A folding plywood flap beside a drone's landing deck needs its free edge protected from rain, boots and the people who lean there.

- The flap is 12 mm thick. The edge to protect is straight and 548 mm long.
- At one end of it, the outer corner, a similar protector covers the adjoining edge at right angles. Its back is 2 mm thick and stands outside the board; the corner must close without a gap or a sharp step.
- The other end of the edge is free.
- A person leans on the edge with up to 250 N, anywhere along it.
- No fastener may stand proud, since the flap folds close to other panels.
- Each station has four, so 80 are needed a year.

An extruded channel covers the end grain and both corners of the plywood in one piece. It opens 12 mm wide to slip over the board, and its back and legs are 2 mm thick, so it is 16 mm high. Over the board's full thickness that would leave no room for glue. The flap board's designer is therefore asked for a rim sanded to 11.6 mm, 18 mm wide on both faces, which gives the glue 0.2 mm on each side. A wider channel would do the same, but it would not be stock section.

The legs are 20 mm long outside and overlap the wood by 18 mm on each face. That gives about 19,400 mm² of bond, and a 250 N lean stresses it by little more than 0.01 MPa. Adhesive alone is therefore enough: the channel has no holes, no heads stand proud, and water finds no way in but at the free end.

It is 550 mm long at its back, 2 mm more than the board, to reach round the neighbour's thickness. There it is cut at 45°, so the two backs meet in a closed mitre. The free end is sawn square, flush with the board's own end. There glue must fill the joint and paint must cover the bare wood, to keep rain from the grain. The program draws the channel alone: the sanded rim belongs on the board's drawing, and glue and paint come at assembly. Stock section and a saw are all the channel needs.

CAD program (FreeCAD, mm):

```python
"""Flap tip edging."""

import FreeCAD as App
import Part
from FreeCAD import Vector

BOARD_T, EDGE_W, EDGE_T = 12, 20, 2  # the channel opens BOARD_T wide, over a rim sanded to 11.6 for the glue
EDGE_H = BOARD_T + 2 * EDGE_T
SIDE_L, FLAP_START = 565, 15


def make_flap_tip_edging():
    length = SIDE_L - FLAP_START
    # The +X end is mitred at 45 degrees; the piece is longest toward +Y
    outline = Part.makePolygon([
        Vector(-length / 2, 0, -EDGE_H / 2),
        Vector(-length / 2, -EDGE_W, -EDGE_H / 2),
        Vector(length / 2 - EDGE_W, -EDGE_W, -EDGE_H / 2),
        Vector(length / 2, 0, -EDGE_H / 2),
        Vector(-length / 2, 0, -EDGE_H / 2),
    ])
    body = Part.Face(outline).extrude(Vector(0, 0, EDGE_H))
    channel = Part.makeBox(2 * length, EDGE_W, BOARD_T, Vector(-length, -EDGE_T - EDGE_W, -BOARD_T / 2))
    return body.cut(channel)


result = make_flap_tip_edging()
Part.show(result)
```
